This pin links a balancing cylinder's rod to the hub of a robot's lower arm. It stands out of the hub on one side only.

Take the hub's face as zero, with the rod on the plus side. The rod's eye is 40 mm wide with a 40 mm bushed bore, and lies from 2 to 42; a loose ring 1.5 thick fills the gap to the hub. The hub has a 40 mm bore, 80 deep, and behind it a 48 mm counterbore to −105. Beyond the eye there is free room to +77.

The rod pulls with 22 kN while the arm swings through 125°. The pin has to come out toward the minus side, through a 50 mm hole in the cheek next to it, with the arm in place. 400 pins a year.

The pull acts 22 mm from the hub's face. On a 40 mm pin that bends to 22,000 × 22 / 6,280 = 77 MPa, and presses on the eye with 14 MPa. A shoulder at the face would put a notch where the bending is greatest, so seat and journal are both 40 mm, and differ only by their fit: 0.03 mm tight in the hub, 0.04 mm loose in the eye.

The pin is turned from tempered 42CrMo4. The journal is induction-hardened, and the hard skin runs on into the mouth of the seat, so that it doesn't end at the highest stress.

A 46 mm head, 8 thick, stops the pin as it is pressed in and still passes the 50 mm hole. An M12 thread in the head takes a puller. At the free end a circlip groove, 37.5 mm across, lies beyond the eye and carries no bending.

The part in build123d (millimetres):

```python
"""Rod pin."""

import math
from collections import namedtuple
from build123d import *

WAY = {"+X": Vector(1, 0, 0), "-X": Vector(-1, 0, 0), "+Y": Vector(0, 1, 0), "-Y": Vector(0, -1, 0), "+Z": Vector(0, 0, 1), "-Z": Vector(0, 0, -1)}
PITCH = {3: 0.5, 4: 0.7, 5: 0.8, 6: 1, 8: 1.25, 10: 1.5, 12: 1.75, 16: 2, 20: 2.5}
CORE = {3: 2.5, 4: 3.3, 5: 4.2, 6: 5, 8: 6.8, 10: 8.5, 12: 10.2, 16: 14, 20: 17.5}  # tap drills
POINT = 0.3  # length of a drill's point, in diameters
Holes = namedtuple("Holes", "points out d deep blind tap tap_deep sink_d sink_deep reamed pitch cone", defaults=(False, 0, 0, 0, 0, False, 0, 0))
Groove = namedtuple("Groove", "d start wide")  # round a shaft along z, for an O-ring or a circlip


def corners_of(wide, high, at=(0, 0)):
    return [(at[0] + i * wide / 2, at[1] + j * high / 2) for i, j in ((-1, -1), (1, -1), (1, 1), (-1, 1))]


def spot(face, level, at):
    """A point on a face: (y, z) on an X face, (x, z) on a Y face, (x, y) on a Z face."""
    u, v = at
    return Vector({"X": (level, u, v), "Y": (u, level, v), "Z": (u, v, level)}[face[1]])


def on(face, level, places):
    return [spot(face, level, at) for at in places], WAY[face]


def tapped(where, m, deep, through=False):
    return Holes(*where, CORE[m], deep if through else deep + math.ceil(3 * PITCH[m]), not through, m, deep, pitch=PITCH[m])


def hole(h):
    """One hole of a pattern, down from z = 0."""
    steps = [(d, deep) for d, deep in ((h.sink_d, h.sink_deep), (h.tap, h.tap_deep), (h.d, h.deep)) if d]
    line, z = [(0, 0)], 0
    for d, deep in steps:
        if deep > z:
            line += [(d / 2, -z), (d / 2, -deep)]
            z = deep
    if h.cone:
        line[1:2] = [(h.cone / 2, 0), (h.d / 2, (h.d - h.cone) / 2)]
    return revolved(line + [(0, -z - POINT * h.d * h.blind)])


def drill(*patterns):
    add([Plane(p, z_dir=h.out).location * one for h in patterns for one in [hole(h)] for p in h.points], mode=Mode.SUBTRACT)


def groove(g):
    add(revolved(corners_of(6, g.wide, (g.d / 2 + 3, g.start + g.wide / 2))), mode=Mode.SUBTRACT)


def outline(points, plane=Plane.XY):
    """A flat face from its corners; a third number rounds that corner."""
    face = Face(Wire.make_polygon([p[:2] for p in points]))
    for p in points:
        if len(p) > 2:
            face = face.fillet_2d(p[2], [face.vertices().sort_by_distance(p[:2])[0]])
    return plane * face


def revolved(profile):
    return Solid.revolve(outline(profile, Plane.XZ), 360, Axis.Z)


def broken(profile, edge=0.5):
    """A turned profile (r, z) with its square outside corners chamfered."""
    turn = math.copysign(1, sum(a[0] * b[1] - b[0] * a[1] for a, b in zip(profile, profile[1:] + profile[:1])))
    line = []
    for a, b, c in zip(profile[-1:] + profile[:-1], profile, profile[1:] + profile[:1]):
        u, v = Vector(b) - Vector(a), Vector(c) - Vector(b)
        if b[0] and u.normalized().cross(v.normalized()).Z * turn > 0.99999 and min(u.length, v.length) > 2.4 * edge:
            line += [tuple(Vector(b) - u.normalized() * edge)[:2], tuple(Vector(b) + v.normalized() * edge)[:2]]
        else:
            line.append(b)
    return line


def turn(profile, edge=0.5):
    add(revolved(broken(profile, edge)))


EYE_WIDE = 40
LEVER_SEAT = (40, 80)
LEVER_HEAD = (46, 8)
CLIP_GROOVE = Groove(37.5, EYE_WIDE + 2.5, 1.85)  # DIN 471, 40
LEVER_R, JOURNAL_R, LEVER_BACK, LEVER_END = LEVER_SEAT[0] / 2 + 0.015, LEVER_SEAT[0] / 2 - 0.02, -LEVER_SEAT[1] - LEVER_HEAD[1], EYE_WIDE + 9
LEVER_GROUND = [(LEVER_R, -LEVER_SEAT[1]), (LEVER_R, -2), (JOURNAL_R, 0), (JOURNAL_R, LEVER_END)]
LEVER_PIN = [(0, LEVER_BACK), (LEVER_HEAD[0] / 2, LEVER_BACK), (LEVER_HEAD[0] / 2, -LEVER_SEAT[1]), *LEVER_GROUND, (0, LEVER_END)]
LEVER_PIN_HOLE = tapped(on("-Z", LEVER_BACK, [(0, 0)]), 12, 20)

with BuildPart() as pin:
    turn(LEVER_PIN)
    groove(CLIP_GROOVE)
    drill(LEVER_PIN_HOLE)

result = pin.part
```
